Two of a small drone's four rotors turn clockwise, seen from above; this is their propeller. Datum: the rotor axis at the top face of the drive post; z is up.

- Post: 3.4 mm across (3.46 at its foot, 3.32 near its top) and 8.4 mm long below the datum, above a wider collar. The top 5 mm has a flat about 1.35 mm from the axis.
- A 1.4 x 5 mm tapping screw enters the post from above; its head is 2.7 mm across.
- Lift: 32.5 gf to hover with full load, and at least 40 gf at full power.
- Drive: 3.6 mN m for good and 6 mN m at peak, at up to about 5,200 rpm.
- Room: 75 mm radius. A motor cap below reaches z -6 at up to 17 mm radius.
- It strikes furniture and fingers, and the owner replaces it.
- 200,000 a year.

Lift is cheapest in power from a large, slow disc, so I use most of the room: two blades, 136 mm across. At an estimated 42 gf for 5 mN m it stays below the motor's peak; that is to be tested. Hover with full load then takes 5 × 32.5 / 42 = 3.9 mN m, about 8% more than the drive gives for good. So I ask the drive's designer for a motor that gives at least 4 mN m at the rotor for good and still reaches 5,200 rpm there; until it has one, hover with full load overloads the drive. The post and this propeller stay as they are.

The blades are 0.7 mm thick and cambered, with a chord of 18 mm near the root. Their pitch falls from 29° at 14 mm radius to 15° at 50 mm, because the outer blade moves faster. The lowest edge stays about 5 mm above the motor cap.

Polypropylene bends when it hits something, and thin blades of it mould quickly.

The hub's D-shaped socket is 0.05 to 0.08 mm larger in radius than the post, and the flat carries the torque. A 1.2 mm web lies on the post's top under the screw head, which sits deep in a 3.1 mm well. The hub's lower end stops 0.2 mm above the collar, so the web always seats first.

The anticlockwise propeller fits the same post, and without a mark nothing would tell the owner which is which; on the wrong post this one pushes its corner of the drone down. So each blade has a raised "CW" on top near the root, 3 mm high seen from above and 0.2 mm proud; the anticlockwise propeller has no letters. The owner must also know the posts: I ask the shell's designer for the same letters on the front left and rear right arms, where this propeller goes.

The model, in FreeCAD:

```python
"""Propeller CW. The datum, the top of the drive post (ADAPTER), lies at z = 101 here."""

import math
import FreeCAD as App
import Part
from FreeCAD import Vector

DRAFT = math.tan(math.radians(0.7))
CLEAR_R = 0.8
WELL_R = 1.55
ADAPTER_R, ADAPTER_FLAT, ADAPTER_FLAT_Z, ADAPTER_TOP = 1.7, 1.35, 96, 101
PROP_R, HUB_R, HUB_Z, HUB_TOP = 67.5, 3.1, 92.8, 110
HUB_WEB = 1.2
LEADING_Y, BLADE_T = 3.2, 0.7
BLADE = [(1.5, -12.5, 109.4, 100.8, 1.6), (14, -12.5, 109.4, 100.8, 1.6), (30, -10.8, 109.4, 103.6, 1.3), (50, -8.6, 109.4, 106.2, 0.95), (72, -6.2, 109.3, 108.1, 0.55)]
MARK_RISE = 0.22  # straight up, which is 0.2 square to the sloping blade
MARK = [  # the letters C and W, seen from above
    [(13, 2, 1.1), (15.2, 2), (15.2, 2.6), (13.6, 2.6, 0.5), (13.6, 4.4, 0.5), (15.2, 4.4), (15.2, 5), (13, 5, 1.1)],
    [(15.9, 5), (16.8, 2), (17.4, 2), (18, 4), (18.6, 2), (19.2, 2), (20.1, 5), (19.5, 5), (18.9, 3), (18.3, 5), (17.7, 5), (17.1, 3), (16.5, 5)]]

ORIGIN, X_AXIS, Y_AXIS, Z_AXIS = Vector(0, 0, 0), Vector(1, 0, 0), Vector(0, 1, 0), Vector(0, 0, 1)


def along(rows, x):
    """The row at x, on smooth curves that pass through the rows and never overshoot them."""
    rates = [[(q - p) / (b[0] - a[0]) for p, q in zip(a, b)] for a, b in zip(rows, rows[1:])]
    slopes = [rates[0], *([2 * p * q / (p + q) if p * q > 0 else 0 for p, q in zip(a, b)] for a, b in zip(rates, rates[1:])), rates[-1]]
    k = max(i for i in range(len(rows) - 1) if i == 0 or rows[i][0] <= x)
    h = rows[k + 1][0] - rows[k][0]
    t = (x - rows[k][0]) / h
    return [(1 + 2 * t) * (1 - t) ** 2 * a + t * (1 - t) ** 2 * h * p + t * t * (3 - 2 * t) * b + t * t * (t - 1) * h * q
            for a, b, p, q in zip(rows[k], rows[k + 1], slopes[k], slopes[k + 1])]


def steps(first, last, count):
    return [first + (last - first) * k / count for k in range(count + 1)]


def outline(corners):
    """A face in XY, bounded by a polygon of corners (x, y) or (x, y, radius)."""
    points, joints = [Vector(c[0], c[1], 0) for c in corners], []
    for corner, a, b, c in zip(corners, points[-1:] + points, points, points[1:] + points[:1]):
        if len(corner) > 2:
            r = corner[2]
            back, on = (a - b).normalize(), (c - b).normalize()
            half = math.acos(back.dot(on)) / 2
            joints.append([b + back * (r / math.tan(half)), b + (back + on).normalize() * (r / math.sin(half) - r), b + on * (r / math.tan(half))])
        else:
            joints.append([b])
    edges = []
    for joint, following in zip(joints, joints[1:] + joints[:1]):
        if len(joint) > 1:
            edges.append(Part.Arc(*joint).toShape())
        edges.append(Part.LineSegment(joint[-1], following[0]).toShape())
    return Part.Face(Part.Wire(edges))


def pad(corners, z0, z1):
    """An upright extrusion from z0 to z1."""
    return outline(corners).translated(Vector(0, 0, z0)).extrude(Vector(0, 0, z1 - z0))


def turned(profile):
    """A profile of corners (r, z) or (r, z, radius), revolved about the Z axis."""
    return outline(profile).rotated(ORIGIN, X_AXIS, 90).revolve(ORIGIN, Z_AXIS, 360)


def pin(r, tip, root):
    """A drafted core pin of radius r at its tip, which is its low end."""
    return Part.makeCone(r, r + DRAFT * (root - tip), root - tip, Vector(0, 0, tip))


def camber_line(row, lift, reach=0.15):
    """Three points on the arc of the blade's section at one radius, a little past both edges, lifted off its middle surface."""
    x, trailing, high, low, camber = row
    chord = Vector(0, trailing - LEADING_Y, low - high)
    offset = Vector(0, -chord.z, chord.y).normalize() * -lift
    return [Vector(x, LEADING_Y, high) + chord * t + Vector(0, 0, 4 * camber * t * (1 - t)) + offset for t in (-reach, 0.5, 1 + reach)]


def make_propeller_ccw():
    """Turns anticlockwise, seen from above."""
    sections = []
    for row in (along(BLADE, x) for x in steps(BLADE[0][0], BLADE[-1][0], 10)):
        back, face = camber_line(row, BLADE_T / 2), camber_line(row, -BLADE_T / 2)
        sections.append(Part.Wire([
            Part.Arc(*back).toShape(),
            Part.LineSegment(back[-1], face[-1]).toShape(),
            Part.Arc(*face).toShape(),
            Part.LineSegment(face[0], back[0]).toShape()]))
    root = BLADE[1]
    plan = [(1.6, -1.6), (root[0], root[1], 0.6), (PROP_R + 0.6, along(BLADE, PROP_R)[1], 3.5), (PROP_R, LEADING_Y, 2), (6, LEADING_Y), (1.6, 2.4)]
    blade = Part.makeLoft(sections, True, False, False, 8).common(pad(plan, 98, 112))

    hub = turned([(0, HUB_Z), (2.5, HUB_Z), (2.65, 105.5), (HUB_R, 107.2), (HUB_R, HUB_TOP, 0.7), (0, HUB_TOP)])
    propeller = hub.fuse([blade, blade.rotated(ORIGIN, Z_AXIS, 180)]).removeSplitter()
    propeller = propeller.cut(pin(WELL_R, ADAPTER_TOP + HUB_WEB, HUB_TOP + 1))
    propeller = propeller.cut(pin(CLEAR_R, ADAPTER_TOP - 0.5, ADAPTER_TOP + 2))

    # D socket
    socket = ADAPTER_R + 0.04
    core = turned([(0, HUB_Z - 1), (socket + 0.25, HUB_Z - 1), (socket + 0.2, HUB_Z), (socket + 0.04, HUB_Z + 0.3), (socket, ADAPTER_TOP), (0, ADAPTER_TOP)])
    flat, top, bottom = ADAPTER_FLAT + 0.04, ADAPTER_TOP + 1, ADAPTER_FLAT_Z + 0.2
    wedge = Part.Face(Part.makePolygon([
        Vector(flat, -2, top),
        Vector(flat + DRAFT * (top - bottom), -2, bottom),
        Vector(3, -2, bottom),
        Vector(3, -2, top),
        Vector(flat, -2, top)])).extrude(Vector(0, 4, 0))
    return propeller.cut(core.cut(wedge)).removeSplitter()


propeller = make_propeller_ccw().mirror(ORIGIN, Y_AXIS)
raised = propeller.translated(Vector(0, 0, MARK_RISE))
letters = [raised.common(pad(letter, 98, 112)) for letter in MARK]  # they follow the blade's top
letters += [letter.rotated(ORIGIN, Z_AXIS, 180) for letter in letters]  # on both blades, which keeps the balance

result = propeller.fuse(letters).removeSplitter()
Part.show(result)
```
